Please design the hand lever of a stockpot tap. Datum is the plug's upright axis, at the shoulder the lever sits on.

The shoulder is 16 mm round. From it rises a 12 mm square, 5.5 mm high, which you drive. The plug's port runs parallel to two of the square's sides. A 20 mm ring on top, under an M8 screw, clamps the lever down. The plug needs up to 1.9 N m to turn when washed free of grease, and the cook's hand should give no more than 40 N.

The lever can go all the way round. The pot's wall, at 100 °C, is 108 mm from the axis, and fingers have to pass between. People also lean on the end: 150 N downward. It must show at a glance which way the port lies. It stays outside the food. Quantity: 300 a year.

At 40 N the torque needs at least 48 mm of arm. I make it 63 mm long, so a hand at 60 mm pushes with 32 N, and the end still passes 45 mm from the hot wall.

It is flat brass bar, C360, milled to outline with its edges rounded to 1 mm for the hand. A straight arm pointing one way shows the port's direction. The square takes it four ways, so fit it in line with the port.

With boiling stock in the tap, the bare brass gets too hot to hold, right to its end. Work it with a dry cloth.

Thickness is 6 mm, half a millimetre more than the square's height, so the ring clamps the lever and doesn't land on the plug. The hole is broached to 12.1 mm.

The eye is 20 mm wide, which leaves 3.95 mm beside the square, and the arm narrows to 16 mm. Leaning is the hard case: through the hole's edge, 150 N × 54 mm / 45 mm³ gives about 180 MPa, against some 300 for half-hard bar.

The part in OpenSCAD (millimetres):

```openscad
// Lever.

$fn = 96;

SQUARE = 12;
SQUARE_PLAY = 0.1;
LEVER_T = 6;
LEVER_REACH = 63;
LEVER_EYE = 20;
LEVER_W = 16;
LEVER_NECK = 22;
LEVER_CORNER = 3;
LEVER_EDGE = 1;

eps = 0.01;
steps = $fn / 8;  // facets per rounded corner or edge

eye = LEVER_EYE / 2;

// x, y and corner radius, negative for an inner corner
side = [
    [-eye, eye, LEVER_CORNER],
    [eye / 2, eye, LEVER_EYE],
    [LEVER_NECK, LEVER_W / 2, -LEVER_EYE],
    [LEVER_REACH, LEVER_W / 2, LEVER_CORNER]
];
corners = concat(
    [for (p = side) [p[0], -p[1], p[2]]],
    [for (i = [len(side) - 1 : -1 : 0]) side[i]]
);

function xy(p) = [p[0], p[1]];

// outward normal of the edge from p to q, counterclockwise outline
function normal(p, q) = [q[1] - p[1], p[0] - q[0]] / norm(q - p);

// arc at corner b between its neighbours a and c, moved inwards by inset
function corner_arc(a, b, c, r, inset) =
    let (
        n1 = normal(a, b),
        n2 = normal(b, c),
        centre = b - r * (n1 + n2) / (1 + n1 * n2),
        start = atan2(n1[1], n1[0]),
        turn = atan2(n1[0] * n2[1] - n1[1] * n2[0], n1 * n2)
    )
    [for (i = [0 : steps])
        let (t = start + turn * i / steps)
        centre + (r - inset) * [cos(t), sin(t)]];

function outline(inset) =
    let (n = len(corners))
    [for (i = [0 : n - 1])
        each corner_arc(
            xy(corners[(i + n - 1) % n]),
            xy(corners[i]),
            xy(corners[(i + 1) % n]),
            corners[i][2],
            inset
        )];

// lever with rounded top and bottom edges, skinned over stacked outlines
module lever() {
    edge = [for (i = [0 : steps])
        let (t = 90 * i / steps)
        LEVER_EDGE * [1 - sin(t), 1 - cos(t)]];
    levels = concat(
        edge,
        [for (i = [steps : -1 : 0]) [edge[i][0], LEVER_T - edge[i][1]]]
    );
    n = len(corners) * (steps + 1);
    last = len(levels) - 1;

    polyhedron(
        points = [for (l = levels) for (p = outline(l[0])) [p[0], p[1], l[1]]],
        faces = concat(
            [[for (i = [0 : n - 1]) i]],
            [for (k = [0 : last - 1]) for (i = [0 : n - 1])
                let (j = (i + 1) % n)
                each [
                    [k * n + i, (k + 1) * n + i, (k + 1) * n + j],
                    [k * n + i, (k + 1) * n + j, k * n + j]
                ]],
            [[for (i = [n - 1 : -1 : 0]) last * n + i]]
        ),
        convexity = 4
    );
}

difference() {
    lever();
    translate([0, 0, -eps])
        linear_extrude(LEVER_T + 2 * eps)
            square(SQUARE + SQUARE_PLAY, center = true);
}
```
